- Sill of a prefilter bay on a fan filter unit's roof. The panel slides in over it without tools, and its front edge then rests here, so that little air slips underneath.
- Datum: roof surface z = 0; front face d = 0, d into the bay; mid-width y = 0.
- Panel: 454 mm wide, underside at z = 14; when home, its front edge is at d = 3.
- Side rails: 1 mm sheet, outer faces at y = ±229.5, with feet 12 mm wide and 1 mm thick on the roof.
- Runners: inside the side rails, 15 mm wide, tops at z = 14, starting at d = 20.
- Roof: 3.4 mm holes at d = 26, y = 0, ±135.
- Room: rivet heads on the roof begin at d = 41.
- Load: the panel's edge and a hand.
- Alcohol wipes; 2,000 a year.

A sill that stood above the runners would block the panel, and a lower one would let air under it. So the top is at 14 mm, level with the runners, and the panel laps it by 20 - 3 = 17 mm.

It is a step folded from 1 mm 304: a front skirt, a top 20 mm deep, a rear leg down to the roof, and a 12 mm foot pointing into the bay. Three rivets hold the foot, below the panel and out of the hand's way. The foot ends at 31 mm, well short of the roof's rivet heads.

Skirt and top are 456.4 mm long and fit between the side rails with 0.3 mm at each end. The skirt stops 1.3 mm above the roof, to pass over the side rails' 1 mm feet. Near its ends the top is only 17 mm deep, which leaves 3 mm to the runners. Leg and foot are 418.4 mm long and stay clear of runners and feet.

The edges are brushed, since hands slide panels over them.

CAD program (CadQuery, mm):

```python
"""Front rail. As low as the runners, so that the prefilter slides in over it."""

import cadquery as cq

T = 1
RELIEF = 2.5
GAP = 0.3
RIVET_HOLE = 3.4
BAY_L = 459
RAIL_LIP = 20
RAIL_FOOT = 12
BETWEEN_LIPS = BAY_L - 2 * (RAIL_LIP + GAP)
RUNNER_H = 14
RAIL_RIVETS = (-135, 0, 135)
RAIL_RIVET_IN = 7


def folded(corners, length, t=T, radius=None):
    """Sheet with square bends along Y, through its outside corners in XZ, anticlockwise."""
    outer, radius = [cq.Vector(*c) for c in corners], radius or 2 * t
    inward = [cq.Vector(0, 0, t).cross((b - a).normalized()) for a, b in zip(outer, outer[1:])]
    inner = [c + before + after for c, before, after in zip(outer, [cq.Vector(), *inward], [*inward, cq.Vector()])]
    sheet = cq.Workplane("XZ").polyline([(c.x, c.y) for c in outer + inner[::-1]]).close().extrude(length / 2, both=True)
    for bends, r in ((inner[1:-1], radius - t), (outer[1:-1], radius)):
        for c in bends:
            sheet = sheet.edges(cq.selectors.NearestToPointSelector((c.x, 0, c.y))).fillet(r)
    return sheet


heel = RAIL_LIP - T
top = folded([(heel - 2 * T, RUNNER_H), (0, RUNNER_H), (0, T + GAP)], BAY_L - 2 * (T + GAP))
lip = folded([(RAIL_LIP, RELIEF), (RAIL_LIP, RUNNER_H), (RELIEF, RUNNER_H)], BETWEEN_LIPS)
foot = folded([(heel, RUNNER_H / 2), (heel, 0), (heel + RAIL_FOOT, 0)], BETWEEN_LIPS)
rivet_holes = (
    cq.Workplane("XY")
    .pushPoints([(heel + RAIL_RIVET_IN, y) for y in RAIL_RIVETS])
    .circle(RIVET_HOLE / 2)
    .extrude(T)
)

result = top.union(lip).union(foot).cut(rivet_holes)
```
